Job: close the feedback room at the back of a motor against dust and splashes (IP64), and come off again for service. Datum is the rear face of the shield it sits on, z rearward.

The shield has a bore 72 across and 5.5 deep, and M3 threads at (±25.2, 31.5) and (±13, -36.8). Screw heads 5.5 across stand on the same face at (±20.8, ±37) and must stay clear. Two notches, 8 wide, lie at the top and bottom from radius 37.4 outward, for prying the cover off with a blade. Plugs inside reach to z -0.6 within radius 30. Behind the face there are 20 mm of room, screw heads included. The air inside reaches about 115 °C. No load but handling. Quantity: 5,000 a year.

The seal decides the form. A spigot 71.92 across and 5 long enters the shield's bore and carries a 1.5 mm O-ring in a turned groove, so sealing doesn't depend on how flat a thin plate stays between four screws. About 2 mm of wall is left under the groove.

The cover is die cast in A380, which bears the heat and gives the screw holes without drilling. Only the spigot, its groove and the seat face are turned.

The plate is 2.2 thick and 75.5 across, which keeps it inside the neighbouring screw heads. Ears reach out only at the four screws and over the two pry notches. The middle is raised to 3 mm above the shield's face with a 2 mm wall, so its inner side lies at z 1 and clears the plugs by 1.6. Over its screw heads the cover takes 4.6 of the 20 mm.

The model, in CadQuery:

```python
"""Rear cover.

z runs rearward from the motor's mounting face, so the datum, the shield's rear face, lies at z = 145.
"""

import cadquery as cq

FRAME = 84
STOCK = 0.5  # on cast faces that are machined
NOSE = 0.5
COVER_RING = (69, 1.5)
SQUEEZE, GROOVE_SPREAD = 0.2, 4 / 3  # of a cord
SLIP = 0.08
SHIELD_END = 145
COVER_SEAT_D = 72
COVER_SPIGOT_L = 5
COVER_D, COVER_T, COVER_EAR, COVER_STEP_D, COVER_WALL, BODY_L = 75.5, 2.2, 7, 66, 2, 148
COVER_BORE = 65
COVER_SCREWS = [(25.2, 31.5), (-25.2, 31.5), (13, -36.8), (-13, -36.8)]
PRY_EARS = [(0, 37), (0, -37)]
M3_CLEAR = 3.4


def bore(points):
    """All that lies between a profile through points (r, z) and the axis."""
    profile = [(0, points[0][1]), *points, (0, points[-1][1])]
    return cq.Workplane("XZ").polyline(profile).close().revolve(360, (0, 0), (0, 1))


def groove(ring, seat_d):
    """Root radius and width of the groove in a spigot for an O-ring."""
    return seat_d / 2 - (1 - SQUEEZE) * ring[1], round(GROOVE_SPREAD * ring[1], 1)


COVER_SPIGOT_Z = SHIELD_END - COVER_SPIGOT_L
COVER_RING_Z = SHIELD_END - 2.6
COVER_SPIGOT_R = (COVER_SEAT_D - SLIP) / 2


def cover_casting():
    """The cover as it leaves the die, which parts at its rim."""
    face, spigot, back = SHIELD_END - STOCK, COVER_SPIGOT_Z - STOCK, SHIELD_END + COVER_T
    plate = (
        cq.Sketch()
        .circle(COVER_D / 2)
        .push(COVER_SCREWS + PRY_EARS)
        .circle(COVER_EAR / 2)
        .reset()
        .clean()
        .vertices()
        .filter(lambda v: abs(v.Center().y) > 1)
        .fillet(1.5)
        .reset()
    )
    step = bore([(COVER_STEP_D / 2 + 1.5, back), (COVER_STEP_D / 2, BODY_L)])
    boss = bore([(COVER_SEAT_D / 2 + STOCK - 0.1, spigot), (COVER_SEAT_D / 2 + STOCK + 0.1, face)])
    hollow = (
        bore([(COVER_BORE / 2 + 0.4, spigot), (COVER_BORE / 2, BODY_L - COVER_WALL)])
        .faces(">Z")
        .edges()
        .fillet(1)
    )
    hole = cq.Solid.makeCone(M3_CLEAR / 2 - 0.05, M3_CLEAR / 2 + 0.15, back - face)
    holes = (
        cq.Workplane("XY", origin=(0, 0, face))
        .pushPoints(COVER_SCREWS)
        .eachpoint(lambda loc: hole.moved(loc), True)
    )
    return (
        cq.Workplane("XY", origin=(0, 0, face))
        .placeSketch(plate)
        .extrude(back - face, taper=3)
        .union(step)
        .union(boss)
        .cut(hollow)
        .cut(holes)
    )


root, width = groove(COVER_RING, COVER_SEAT_D)
front = COVER_SPIGOT_Z - 2 * STOCK
turning = (
    cq.Workplane("XZ")
    .moveTo(0, front)
    .lineTo(0, COVER_SPIGOT_Z)
    .lineTo(COVER_SPIGOT_R - 0.5, COVER_SPIGOT_Z)
    .lineTo(COVER_SPIGOT_R, COVER_SPIGOT_Z + 0.5)
    .lineTo(COVER_SPIGOT_R, SHIELD_END - NOSE)
    .tangentArcPoint((COVER_SPIGOT_R + NOSE, SHIELD_END), relative=False)
    .lineTo(FRAME * 0.54, SHIELD_END)
    .lineTo(FRAME * 0.54, front)
    .close()
    .revolve(360, (0, 0), (0, 1))
)
ring_groove = (
    cq.Workplane("XZ")
    .polyline([
        (root, COVER_RING_Z - width / 2),
        (root + COVER_RING[1], COVER_RING_Z - width / 2),
        (root + COVER_RING[1], COVER_RING_Z + width / 2),
        (root, COVER_RING_Z + width / 2),
    ])
    .close()
    .revolve(360, (0, 0), (0, 1))
)

result = cover_casting().cut(turning).cut(ring_groove)
```
